- Closes the rear of a small tilting camera housing in the nose of a toy drone, and keeps the camera from moving back.
- Datum: centre of the tilt axis; x to the craft's left, y rearwards, z up.
- Front half: a half drum of 8.7 mm radius and 17 mm width, 1 mm walls, open at y = 0. Half-round pins of 3.0 mm reach x = ±11.2. It has sockets of 1.4 mm, 2.4 mm deep, at x, z = (6, 4.6) and (-6, -4.6).
- Camera module: 9 mm square, glued into the front half, its rear face 2.4 mm in front of y = 0.
- Its flat cable leaves rearwards 1.7 mm below the axis; the connector end is 12.5 mm wide.
- The housing turns through 45 degrees by hand and sees crash shocks.
- One per drone: 200,000 a year.

The outside follows from the front half: the same radius, width and half-round pins, so that the pair turns as one drum. It is moulded in ABS with 1 mm walls and draws along the lens axis, so everything on it points that way.

Two pegs, 2 mm long, the upper of 1.3 mm and the lower of 1.7 mm, have 0.1 mm of play in their sockets and line the halves up while the glue sets. They stand on bosses 2.6 mm wide that run back to the wall and sideways into the end wall. A round boss of 2.6 mm would miss the end wall beside it by only 0.2 mm at the joint and by less than 0.1 mm at the bottom, some 6 mm down, and steel that thin would break in the mould. So this gap is filled over the boss's whole length, 2.6 mm wide. The end face may sink slightly there, clear of the pin.

Two equal pegs would let the back go on upside down, with the finger on the cable. They fit turned round wherever they stand, so the lower one is thicker. It can't enter the upper socket of 1.4 mm, and the back fits one way only. The front half's designer is asked to open the lower socket from 1.4 to 1.8 mm; without that the halves don't close.

A single finger, 1.8 mm across at its tip, reaches 2.3 mm past the joint and stops 0.1 mm behind the module. In a crash the glue takes the blow first; if it gives way, the finger stops the module after 0.1 mm. In normal use it doesn't press on it.

The finger stands 1.5 mm above the axis because the cable needs the space below. The cable's slot is 13.0 x 1.4 mm, enough for the 12.5 mm end to pass through when the halves are put together.

The part in FreeCAD (millimetres):

```python
"""Camera back."""

import math

import FreeCAD as App
import Part
from FreeCAD import Vector

WALL = 1.0
RIB_DRAFT = math.tan(math.radians(0.6))
DRUM_R, DRUM_HALF, TRUNNION_D, TRUNNION_END = 8.7, 8.5, 3.0, 11.2
NOSE_CAMERA_FACE = -5.6
NOSE_CAMERA_H = 3.2
DRUM_PEGS = [(6.0, 4.6, 1.3), (-6.0, -4.6, 1.7)]  # x, z, diameter; unequal, so that the back fits one way only
RIBBON_SLOT_W, RIBBON_SLOT_H, RIBBON_SLOT_Z = 13.0, 1.4, -1.7  # passes the 12.5 mm end of a 24-way ribbon


def outline(x0, x1, z, radius, y):
    """A closed wire at depth y, rounded about (x0, z) and (x1, z)."""
    c = radius * math.sqrt(0.5)
    left, right = Vector(x0 - radius, y, z), Vector(x1 + radius, y, z)
    low0, low1 = Vector(x0, y, z - radius), Vector(x1, y, z - radius)
    high0, high1 = Vector(x0, y, z + radius), Vector(x1, y, z + radius)
    return Part.Wire([
        Part.Arc(left, Vector(x0 - c, y, z - c), low0).toShape(),
        Part.LineSegment(low0, low1).toShape(),
        Part.Arc(low1, Vector(x1 + c, y, z - c), right).toShape(),
        Part.Arc(right, Vector(x1 + c, y, z + c), high1).toShape(),
        Part.LineSegment(high1, high0).toShape(),
        Part.Arc(high0, Vector(x0 - c, y, z + c), left).toShape(),
    ])


def slab(x0, x1, y0, y1, z0, z1):
    return Part.makeBox(x1 - x0, y1 - y0, z1 - z0, Vector(x0, y0, z0))


def half_cylinder(radius, x0, x1):
    """The +y half of a cylinder along the x axis."""
    low, high = Vector(x0, 0, -radius), Vector(x0, 0, radius)
    profile = Part.Wire([
        Part.Arc(low, Vector(x0, radius, 0), high).toShape(),
        Part.LineSegment(high, low).toShape(),
    ])
    return Part.Face(profile).extrude(Vector(x1 - x0, 0, 0))


def half_drum(inset=0.0):
    """The half of the camera drum on the +y side of its axis."""
    root = DRUM_HALF - inset
    tip = root - 12 * RIB_DRAFT
    plan = Part.makePolygon([
        Vector(-root, 0, -12),
        Vector(root, 0, -12),
        Vector(tip, 12, -12),
        Vector(-tip, 12, -12),
        Vector(-root, 0, -12),
    ])
    ends = Part.Face(plan).extrude(Vector(0, 0, 24))
    return half_cylinder(DRUM_R - inset, -10, 10).common(ends)


def make_camera_back():
    back = half_drum().multiFuse([
        half_cylinder(TRUNNION_D / 2, DRUM_HALF - 0.5, TRUNNION_END),
        half_cylinder(TRUNNION_D / 2, -TRUNNION_END, -DRUM_HALF + 0.5),
    ])
    back = back.cut(half_drum(WALL))

    # pegs on bosses that run into the end walls, as a slit between them would be too thin for the mould's steel
    added = []
    for x, z, d in DRUM_PEGS:
        x0, x1 = sorted((x, math.copysign(DRUM_HALF, x)))
        boss = Part.makeLoft([
            outline(x0, x1, z, 1.3 + DRUM_R * RIB_DRAFT, DRUM_R),
            outline(x0, x1, z, 1.3, 0),
        ], True, True)
        added.append(boss.common(half_drum(WALL / 2)))
        added.append(Part.makeCylinder(d / 2, 2.0, Vector(x, 0, z), Vector(0, -1, 0)))

    # finger behind the camera module, and the ribbon's slot
    root = DRUM_R - 0.6
    height = root - NOSE_CAMERA_FACE - NOSE_CAMERA_H - 0.1
    added.append(Part.makeCone(0.9 + height * RIB_DRAFT, 0.9, height, Vector(0, root, 1.5), Vector(0, -1, 0)))
    back = back.multiFuse(added)
    back = back.cut(slab(-RIBBON_SLOT_W / 2, RIBBON_SLOT_W / 2, 5, DRUM_R + 1,
                         RIBBON_SLOT_Z - RIBBON_SLOT_H / 2, RIBBON_SLOT_Z + RIBBON_SLOT_H / 2))
    return back.removeSplitter()


result = make_camera_back()
Part.show(result)
```
